An optical encoder reads a glass disc on a motor's shaft. Your part holds the LED on one side of the disc and the circuit board on the other. Heights are from the motor's rear face; angles are seen from the shaft's tip.

- Motor: pilot 20 mm, 2 high, in a 61 mm recess. M3 threads at radius 26.5, at 180° and 315°. The part must shift about 0.2 mm to be set true.
- Disc: 33 mm across, from 10.6 to 11.6 high. It goes on after your part, which has to pass over a 19 mm hub.
- Hub's set screw: 5.5 high, 1.3 mm key, to be reached from the side.
- Board: 46 mm, underside at 13. Holes for 2.2 x 9.5 mm tapping screws at radius 20 (45°, 200°, 335°), two 1.7 mm locating holes (70°, 250°).
- LED: 4.65 mm can, 5.4 mm flange, 5.8 mm long, at radius 14.5, 270°. Its two legs, 2.54 mm apart, enter the board at radius 19.6.

Up to 100 °C; the 0.5 mm optical gap may change by 0.1. 50,000 a year.

What matters is the board's height above the motor, which sets the optical gap, at up to 100 °C. I mould the part in PPS with 40% glass, which creeps and grows little at that heat.

It is a cup, 45.6 mm across and 13 mm high, with 1.8 mm walls. The wall and five posts carry the board: three posts take its screws, and two end in 1.5 mm pegs that locate it. The posts stand about 1 mm clear of the disc's rim.

A 20.4 mm hole gives 0.2 mm of shift round the pilot and passes the 19 mm hub. Two lugs, 2.5 mm thick, take the M3 screws and stay inside the recess.

The LED is glued from below into a tower 7.8 mm high, against a step for its flange. A slot beside it leads its legs out past the disc to the board. Another slot, 3 mm wide and open to the cup's rim, lets the key reach the set screw.

The part in CadQuery (millimetres):

```python
"""Encoder base. A cup that carries the LED under the disc and the board over it; z = 0 lies on the motor's rear face, and z points to the shaft's tip, so the brief's heights are negative here."""

import math
import cadquery as cq

SMALL_HOLE = 3.4
ROOT_R = 0.5
MOULD_DRAFT = 1
LEAD = 0.5  # lead-in chamfers
ENCODER_PILOT = 20
LUG_AT = 26.5
LUG_TURNS = (180, 315)
LUG_D = 7
LUG_T = 2.5
BASE_D, BASE_H, BASE_WALL, BASE_PLAY = 45.6, 13, 1.8, 0.4  # the base is set true to the disc within its play
ACCESS_W, ACCESS_TURN, ACCESS_FLOOR = 3, 135, 3.5  # slot in its wall
POST_AT, POST_TURNS, POST_D, POST_HOLE, POST_DEPTH = 20, (45, 200, 335), 4.9, 1.9, 9
PEG_TURNS = (70, 250)
PEG_POST_D = 4.2
PEG_D = 1.5
PEG_H = 1.4
TRACK_AT, LED_SEAT, LED_TOWER_D, LED_TOWER_H = 14.5, 3.7, 8, 7.8
LED_D = 4.65
LED_FLANGE = 5.4
LEG = 0.5
LEG_PITCH = 2.54
LEG_AT = 19.6
GLUE = 0.2


def polar(radius, degrees):
    return radius * math.cos(math.radians(degrees)), radius * math.sin(math.radians(degrees))


LUG_POINTS = [polar(LUG_AT, a) for a in LUG_TURNS]
POST_POINTS = [polar(POST_AT, a) for a in POST_TURNS]
PEG_POINTS = [polar(POST_AT, a) for a in PEG_TURNS]
LED_POINT = (0, -TRACK_AT)


def oblong(size, radius, at, z0, z1, degrees):
    """A rounded rectangle drawn from z0 to z1, narrowing by its draft."""
    outline = cq.Sketch().rect(*size).vertices().fillet(radius)
    return cq.Workplane("XY", origin=(*at, z0)).placeSketch(outline).extrude(z1 - z0, taper=degrees)


def discs(diameter, z0, z1, degrees, points=((0, 0),)):
    """Discs drawn from z0 to z1, narrowing by their draft."""
    return (
        cq.Workplane("XY", origin=(0, 0, z0))
        .pushPoints(points)
        .circle(diameter / 2)
        .extrude(z1 - z0, taper=degrees)
    )


def led_pocket():
    """The LED's seat in the encoder base, and the slot for its legs."""
    seat = discs(LED_FLANGE + LEAD, 0, -LED_SEAT, MOULD_DRAFT, [LED_POINT])
    bore = discs(LED_D + 1.5 * GLUE, -LED_SEAT, -LED_TOWER_H, MOULD_DRAFT / 2, [LED_POINT])
    legs = oblong(
        (LEG_PITCH + 3 * LEG, LEG_AT - TRACK_AT + 2), LEAD, (0, -(LEG_AT + TRACK_AT) / 2), 0, -BASE_WALL, MOULD_DRAFT
    )
    return seat.union(bore).union(legs)


inside = BASE_D - 2 * BASE_WALL
base = discs(BASE_D, 0, -BASE_H, MOULD_DRAFT)
lug = oblong((2 * LUG_D, LUG_D), LUG_D / 2 - LEAD / 2, (LUG_AT - LUG_D / 2, 0), 0, -LUG_T, MOULD_DRAFT)
for a in LUG_TURNS:
    base = base.union(lug.rotate((0, 0, 0), (0, 0, 1), a))
base = base.cut(discs(inside, -BASE_H, -BASE_WALL, MOULD_DRAFT))

# a key reaches the hub's set screw through the wall, so that hub and disc come off as one
access = (
    oblong((4 * BASE_WALL, ACCESS_W), 2 * ROOT_R, (inside / 2, 0), -BASE_H, -ACCESS_FLOOR, MOULD_DRAFT)
    .faces(">Z")
    .edges()
    .fillet(ROOT_R)
    .rotate((0, 0, 0), (0, 0, 1), ACCESS_TURN)
)
base = (
    base.cut(access)
    .union(discs(POST_D, -BASE_WALL, -BASE_H, MOULD_DRAFT, POST_POINTS))
    .cut(discs(POST_HOLE, -BASE_H, POST_DEPTH - BASE_H, MOULD_DRAFT / 2, POST_POINTS))
)

# two pegs locate the board
pegs = (
    cq.Workplane("XY", origin=(0, 0, -BASE_H))
    .pushPoints(PEG_POINTS)
    .circle(PEG_D / 2)
    .extrude(-PEG_H)
)
base = (
    base.union(discs(PEG_POST_D, -BASE_WALL, -BASE_H, MOULD_DRAFT, PEG_POINTS))
    .union(pegs)
    .faces("<Z")
    .edges()
    .chamfer(LEAD / 2)
)

base = base.union(discs(LED_TOWER_D, -BASE_WALL, -LED_TOWER_H, MOULD_DRAFT, [LED_POINT])).cut(led_pocket())
base = (
    base.faces(">Z")
    .workplane(origin=(0, 0, 0))
    .pushPoints([(0, 0)])
    .cskHole(ENCODER_PILOT + BASE_PLAY, ENCODER_PILOT + BASE_PLAY + 2 * LEAD, 90)
)
base = base.faces(">Z").workplane(origin=(0, 0, 0)).pushPoints(LUG_POINTS).hole(SMALL_HOLE)

result = base
```
